Powder and fingers can get at a lift carriage's ball blocks from the side. Design the cover for one side; it fits both, 80 a year.

Distances forward are from the column's axis, heights from the carriage's middle. The carriage is a steel plate, 280 mm wide, 390 mm high and 20 mm thick, with its front at 225 mm. Its side edge can take M5 threads at mid-thickness. The column's face lies at 140 mm and must not be touched as the carriage runs up and down. The column is 280 mm wide, with corners of 16 mm radius, and fork pockets on its sides reach 130 mm forward. Bellows 286 mm wide join above and below, and their back edge is at 146 mm. Two grease nipples point sideways at 188 mm forward, 135 mm above and below the middle, and end about level with the carriage's side. A grease gun must reach them with the cover on.

A flat sheet screwed to the carriage's edge closes the side. I take 3 mm S235, laser-cut and painted: on a 280 mm carriage, two of them make 286 mm, so the sides run on in line with the bellows.

The sheet is 89 mm wide, from the carriage's front at 225 mm back to 136 mm, 10 mm farther than the bellows. If it ended with them at 146 mm, it would stand only 6 mm before the column's face, but the column's corner is rounded away there, so the slot would be √(16² + 22²) − 16 = 11 mm wide, and a fingertip could reach the blocks. At 136 mm the edge runs beside the rounded corner and leaves √(16² + 12²) − 16 = 4 mm to it, and 6 mm to the fork pockets. The bellows leave that 11 mm slot above and below, so the lift may run only with people fenced off. It is as high as the carriage, 390 mm.

Four 5.5 mm holes at 120 mm pitch lie 10 mm behind the front edge, over the middle of the 20 mm plate. Two 16 mm holes stand over the nipples, so greasing needs no dismantling. The layout is the same above and below the middle, so one piece turned over serves the other side. All outer edges and both large holes are chamfered 0.5 mm on both faces for the hands that work there.

CAD program (build123d, mm):

```python
"""Carriage skirt, lying flat: x runs forward from the sheet's middle, which is 180.5 from the column's axis, and y along its height from the carriage's middle."""

import math
from collections import namedtuple
from build123d import *

COLUMN = 280
PAD_SEAT = 10
BLOCK_H = 55
BLOCK_SPAN = 270
SKIRT_BACK = 136  # beside the column's rounded corner, and so near to it that no fingertip reaches the blocks
CARRIAGE_H = 390
CARRIAGE_T = 20
SKIRT_T = 3
BLOCK_PORT = 38
SKIRT_PORT = 16
LEAD_IN = 0.5
DRILL_POINT = 118
EDGE_BREAK = 0.5  # on the cut edges of plates that a hand meets
FACE = COLUMN / 2
CARRIAGE_BACK = FACE + PAD_SEAT + BLOCK_H
CARRIAGE_FRONT = CARRIAGE_BACK + CARRIAGE_T
DOWN = (Align.CENTER, Align.CENTER, Align.MAX)
PITCH = {3: 0.5, 4: 0.7, 5: 0.8, 6: 1, 8: 1.25, 10: 1.5, 12: 1.75, 16: 2, 20: 2.5}
CLEAR = {3: 3.4, 4: 4.5, 5: 5.5, 6: 6.6, 8: 9, 10: 11, 12: 13.5, 16: 17.5, 20: 22}
SINK = {5: 10, 6: 11, 8: 15, 10: 18, 12: 20, 16: 26}
Holes = namedtuple("Holes", "kind face spots size depth blind pitch", defaults=(False, None))


def top(z):
    return Plane.XY.offset(z)


def grid(dx, dy, at=(0, 0)):
    return [(at[0] + x, at[1] + y) for x in sorted({-dx / 2, dx / 2}) for y in sorted({-dy / 2, dy / 2})]


def row(pitch, count, middle=0):
    return [middle + pitch * (k - (count - 1) / 2) for k in range(count)]


def pitch_of(holes):
    return holes.pitch or PITCH[holes.size]


def cut(*patterns):
    """Cuts hole patterns into the piece that is being built."""
    for h in patterns:
        d = CLEAR[h.size] if h.kind in ("clear", "sunk", "cone") else h.size
        with Locations(h.face), Locations(*h.spots):
            Cylinder(d / 2, h.depth, align=DOWN, mode=Mode.SUBTRACT)
            if h.kind == "sunk":
                Cylinder(SINK[h.size] / 2, h.size + 1, align=DOWN, mode=Mode.SUBTRACT)
            if h.kind == "cone":
                Cone(d / 2, 1.12 * h.size, 1.12 * h.size - d / 2, align=DOWN, mode=Mode.SUBTRACT)
            if h.kind == "reamed":
                Cone(d / 2, d / 2 + LEAD_IN, LEAD_IN, align=DOWN, mode=Mode.SUBTRACT)
            if h.kind == "reamed" and h.blind and d <= 12:
                Cylinder(d / 2 - 0.1, h.depth + 0.5, align=DOWN, mode=Mode.SUBTRACT)
                with Locations((0, 0, -h.depth - 0.5)):
                    Cone(0, d / 2 - 0.1, (d / 2 - 0.1) / math.tan(math.radians(DRILL_POINT / 2)), align=DOWN, mode=Mode.SUBTRACT)
            if h.kind == "tapped" and h.blind:
                Cylinder((d - pitch_of(h)) / 2, h.depth + 3 * pitch_of(h), align=DOWN, mode=Mode.SUBTRACT)


def break_edges(plate, *heights, longest=0):
    """Chamfers the edges of a plate's faces at these heights: all of them, or only so many of the longest where the others lie in seams."""
    chamfer([edge for z in heights for edge in plate.edges().filter_by_position(Axis.Z, z - 0.01, z + 0.01).sort_by(SortBy.LENGTH)[-longest:]], EDGE_BREAK)


SKIRT_STATIONS = row(120, 4)
SKIRT_W = CARRIAGE_FRONT - SKIRT_BACK
SKIRT_HOLES = Holes("clear", top(SKIRT_T), [((SKIRT_W - CARRIAGE_T) / 2, z) for z in SKIRT_STATIONS], 5, SKIRT_T)
SKIRT_PORTS = Holes("plain", top(SKIRT_T), grid(0, BLOCK_SPAN, (FACE + PAD_SEAT + BLOCK_PORT - SKIRT_BACK - SKIRT_W / 2, 0)), SKIRT_PORT, SKIRT_T)

with BuildPart() as skirt:
    with BuildSketch():
        RectangleRounded(SKIRT_W, CARRIAGE_H, 2)
    extrude(amount=SKIRT_T)
    cut(SKIRT_PORTS)
    break_edges(skirt, 0, SKIRT_T)
    cut(SKIRT_HOLES)

result = skirt.part
```
